This lug takes the push of a lifting cylinder into the cross tube of a scissor lift. Two stand 68 mm apart round each cylinder eye. Take the tube's axis as datum, x along the scissor arm and y square to it, upward. The tube is 140 mm square with 24 mm corner radii, and its ends are open until the arms are welded on. The cylinder's pin, 49.92 mm in diameter, lies at x 225, y 160. Each lug takes up to 67 kN; as the lift rises, the push turns from 133 to 69 degrees from x. The pin's keeper is held by two M8 screws: from the pin go 31 mm towards the tube, then 19 mm to either side. Make all lugs alike. 24 a year, painted, indoors.

The pin stands 276 mm from the tube's axis, and with the lift down the push is almost square to that line. A lug welded to one face would try to peel off. So I make it a collar that slides on from the tube's end and is welded all round. A rolled tube may be up to 1% over its size, 141.4 mm, and an opening of 141 mm would then be 0.4 mm too small to slide on. So the opening is 142.4 mm square, 1 mm over such a tube, and is set tight against the two faces away from the pin for tacking. Set against the other two, the eye would stand 3.4 mm off its place, more than the 2 mm a side that is left for boring. Between 17.6 and 20 mm of steel surrounds it. At the other two faces a tube of true size leaves a gap of 2.4 mm, and one that is 1% under, 138.6 mm, a gap of 3.8 mm. The legs of the welds there are made longer by the gap. A tube's faces may bulge besides. So measure the tube before the plate is cut, and if it is anywhere wider than 141.4 mm, make the opening 1 mm over its greatest width.

From the collar the outline tapers to a 48 mm radius round the eye. Just outside the tube the plate is about 177 mm deep. With 25 mm of thickness, 67 kN at 185 mm gives roughly 95 MPa, well within S355. The pin presses the eye with 67,000 / (50 x 25) = 54 MPa.

The profile is cut from plate, with the eye left at 46 mm. The pin has only 0.08 mm of play, and the cut opening and the pull of the welds can shift an eye by more than that. So the two eyes of a pair are bored to 50 mm in one line after welding. The keeper stands only 0.2 mm off the flat on the pin, so its two holes are set out from the bored eye and tapped last, where the lug is wide. The model shows eye and holes finished.

The model, in FreeCAD:

```python
"""Head lug. The origin lies on the pin's axis, at half the thickness; the tube's axis is at x -225, y -160."""

import math
import FreeCAD as App
import Part
from FreeCAD import Vector

SIDES = (-1, 1)
TUBE_GAP = 2.4  # 1 over a tube that is rolled 1% too large
LUG_T = 25
MAIN_TUBE = (140, 140, 12)
CYLINDER_HEAD = (225, 160)
EYE_PIN = 50
EYE_KEEPER_SCREWS = (31, 19)
HEAD_KEEPER_ANGLE = 215
HEAD_LUG_R = 48
HEAD_LUG_RIM = 20
TUBE_FLAT = MAIN_TUBE[0] / 2 - 2 * MAIN_TUBE[2]


def swung(point, angle):
    """A point of a plane, turned about its origin."""
    turn = math.radians(angle)
    return Vector(point[0] * math.cos(turn) - point[1] * math.sin(turn), point[0] * math.sin(turn) + point[1] * math.cos(turn), 0)


def keeper_screws(angle, screws):
    return [swung((screws[0], s * screws[1]), angle) for s in SIDES]


def holes(points, d):
    return [Part.makeCylinder(d / 2, LUG_T, p) for p in points]


def rounded_outline(*stations):
    """The outline that runs anticlockwise round circles (u, v, r)."""
    rounds = [(Vector(u, v, 0), r) for u, v, r in stations]
    pairs = list(zip(rounds, rounds[1:] + rounds[:1]))
    normals = [math.degrees(math.atan2((b - a).y, (b - a).x) - math.acos((ra - rb) / (b - a).Length)) for (a, ra), (b, rb) in pairs]
    edges = []
    for k, ((a, ra), (b, rb)) in enumerate(pairs):
        sweep = (normals[k] - normals[k - 1]) % 360
        start, middle, end = [a + swung((ra, 0), normals[k - 1] + t * sweep) for t in (0, 0.5, 1)]
        edges.append(Part.Arc(start, middle, end).toShape())
        edges.append(Part.LineSegment(end, b + swung((rb, 0), normals[k])).toShape())
    return Part.Face(Part.Wire(edges))


(u, v), r = CYLINDER_HEAD, 2 * MAIN_TUBE[2]
corner = lambda su, sv: (su * TUBE_FLAT - u, sv * TUBE_FLAT - v, r + HEAD_LUG_RIM)
thickness = Vector(0, 0, LUG_T)

# a collar round the centre tube
lug = rounded_outline(corner(1, -1), (0, 0, HEAD_LUG_R), corner(-1, 1), corner(-1, -1)).extrude(thickness)

# tacked against two faces of the tube
flat_u, flat_v = [(size + TUBE_GAP) / 2 - r for size in MAIN_TUBE[:2]]
tube = rounded_outline(*[
    (TUBE_GAP / 2 - u + su * flat_u, TUBE_GAP / 2 - v + sv * flat_v, r)
    for su, sv in ((1, -1), (1, 1), (-1, 1), (-1, -1))
]).extrude(thickness)

lug = lug.cut(tube)
for hole in holes([Vector(0, 0, 0)], EYE_PIN) + holes(keeper_screws(HEAD_KEEPER_ANGLE, EYE_KEEPER_SCREWS), 8):
    lug = lug.cut(hole)

result = lug.translated(Vector(0, 0, -LUG_T / 2))
Part.show(result)
```
